Hoses on a telescopic boom roll over themselves as it moves, and their lower run needs a tray. Four 9 mm oil hoses, two 8 mm vacuum tubes, each in a 9 mm place, and a 5 mm lead lie side by side, 59 mm wide.

Distances are forward of the boom's pivot. The only support is a steel block on the boom's side, from 80 to 125 mm and 30 mm high, to which the tray is welded by its flank. A clamp block 65 mm wide, with 3 mm chamfers along its lower edges, holds the hoses at 380 mm; two M5 threads in its underside are 20 mm either side of its middle. With the boom drawn in, the hoses' bend comes back to about 870 mm; with the boom out, it lies at about 1,220 mm. The hoses lift out upward as they roll.

People will lean on the far end: allow 300 N. It works outdoors. Quantity: 150 a year.

The tray hangs from its first 45 mm and is otherwise free, so it must be stiff as a beam and open on top. A U folded from 3 mm sheet does both: 72 mm wide, 36 mm high and 795 mm long, from 80 to 875 mm. That carries the lower run past the bend's rearmost place.

Inside it is 66 mm wide, which takes the 65 mm clamp and leaves the 59 mm band free to settle. The folds have a 3 mm inside radius, which the clamp's chamfers clear. With the boom out, the hoses run on over the tray's front end, where people lean too, and edges left as the laser cuts them would chafe the hoses and cut a hand. So the edges all round the sheet are rounded to 1 mm on both faces, and the flanks' upper front corners to 10 mm.

Leaning at the end gives 300 N x 0.75 m = 225 N m at the support. The whole U has a section modulus of about 2,000 mm³, which would make the stress 113 MPa. But only one flank is welded to the block, so at the support about half of the U does the work: 1,000 mm³, and 225 MPa. S235 yields at 235 MPa, which leaves no margin. The sheet must be S355MC, which yields at 355 MPa, 1.6 times the stress, and still folds to a 3 mm radius. A flat strip of the same sheet would bend under a hand.

Two 5.5 mm holes at 380 mm take the clamp's screws from below; the clamp and the screws' heads cover their edges, which are only deburred. The blank is laser cut with its holes and round corners, its outer edges are rounded on both faces with a hand-held edge mill, and it is then folded twice. Once welded to the boom, the tray is painted against the weather.

The part in build123d (millimetres):

```python
"""Hose duct."""

from math import acos, atan2, cos, degrees, dist, radians, sin
from build123d import *

CLEAR = {3: 3.4, 4: 4.5, 5: 5.5, 6: 6.6, 8: 9, 10: 11, 12: 13.5, 16: 17.5}
BEAM_W = 100
HEEL_T = 18
DUCT_SPAN, DUCT_W, DUCT_H, DUCT_T, DUCT_AT, DUCT_PAD = (80, 875), 72, 36, 3, 45, (30, 30, 45)  # trough on the left, in which the hoses roll as a flat band
BAND_X = -BEAM_W / 2 - HEEL_T - DUCT_PAD[0] - DUCT_W / 2
BAND_SCREWS = [(-20, 0), (20, 0)]
BAND_CLAMPS = (380, 1130)
DUCT_EDGE_R, DUCT_CORNER_R = 1, 10  # edges all round the sheet, and the flanks' upper front corners


def polar(r, angle, centre=(0, 0)):
    return centre[0] + r * cos(radians(angle)), centre[1] + r * sin(radians(angle))


def wrap(*discs):
    """The outline of a band laid anticlockwise round discs (x, y, r); a negative r is a hollow, 0 a corner."""
    pairs = list(zip(discs, discs[1:] + discs[:1]))
    normals = [degrees(atan2(b[1] - a[1], b[0] - a[0]) - acos((a[2] - b[2]) / dist(a[:2], b[:2]))) for a, b in pairs]
    with BuildSketch() as sketch:
        with BuildLine():
            for (a, b), before, after in zip(pairs, normals[-1:] + normals, normals):
                if a[2]:
                    sweep = (after - before) % 360 if a[2] > 0 else -((before - after) % 360)
                    ThreePointArc(*(polar(a[2], before + sweep * f, a) for f in (0, 0.5, 1)))
                Line(polar(a[2], after, a), polar(b[2], after, b))
        make_face()
    return sketch.sketch


def outline(*corners):
    """The outline through corners (x, y), or (x, y, r) where it is rounded."""
    if sum(a[0] * b[1] - a[1] * b[0] for a, b in zip(corners, corners[1:] + corners[:1])) < 0:
        corners = corners[::-1]
    discs = []
    for before, corner, after in zip(corners[-1:] + corners, corners, corners[1:] + corners[:1]):
        here, r = Vector(corner[:2]), corner[2] if len(corner) > 2 else 0
        u, v = (Vector(before[:2]) - here).normalized(), (Vector(after[:2]) - here).normalized()
        centre = here + (u + v) * (r / u.cross(v).length) if r else here
        discs.append((centre.X, centre.Y, r if v.cross(u).Z > 0 else -r))
    return wrap(*discs)


def folded(line, t, r):
    """The section of a sheet bent along a line of its outer face, which turns to the left, with inside radius r."""
    points = [Vector(p) for p in line]
    lefts = [Vector(0, 0, 1).cross(b - a).normalized() for a, b in zip(points, points[1:])]
    inner = [p + (m + n) * (t / (1 + m.dot(n))) for p, m, n in zip(points, lefts[:1] + lefts, lefts + lefts[-1:])]
    bent = lambda row, radius: [(p.X, p.Y, radius if 0 < k < len(row) - 1 else 0) for k, p in enumerate(row)]
    return outline(*bent(points, r + t), *bent(inner, r)[::-1])


def drill(points, d, plane=Plane.XY, depth=None):
    with Locations(*(Location(plane) * Pos(*p) for p in points)):
        Hole(d / 2, depth)


DUCT_LINE = [(BAND_X + s * DUCT_W / 2, DUCT_AT + z) for s, z in ((-1, DUCT_H), (-1, 0), (1, 0), (1, DUCT_H))]

with BuildPart() as part:
    extrude(Plane.XZ.offset(-DUCT_SPAN[0]) * folded(DUCT_LINE, DUCT_T, DUCT_T), DUCT_SPAN[0] - DUCT_SPAN[1])
    fillet(part.edges().filter_by(Axis.X).group_by(Axis.Z)[-1].group_by(Axis.Y)[-1], DUCT_CORNER_R)
    # the flanks' top edges lead the rounding on over the corners and round the front end
    fillet([*part.edges().filter_by(Axis.Y).group_by(Axis.Z)[-1], *part.faces().sort_by(Axis.Y)[0].edges()], DUCT_EDGE_R)
    drill([(BAND_X + u, BAND_CLAMPS[0]) for u, _ in BAND_SCREWS], CLEAR[5])

result = part.part
```
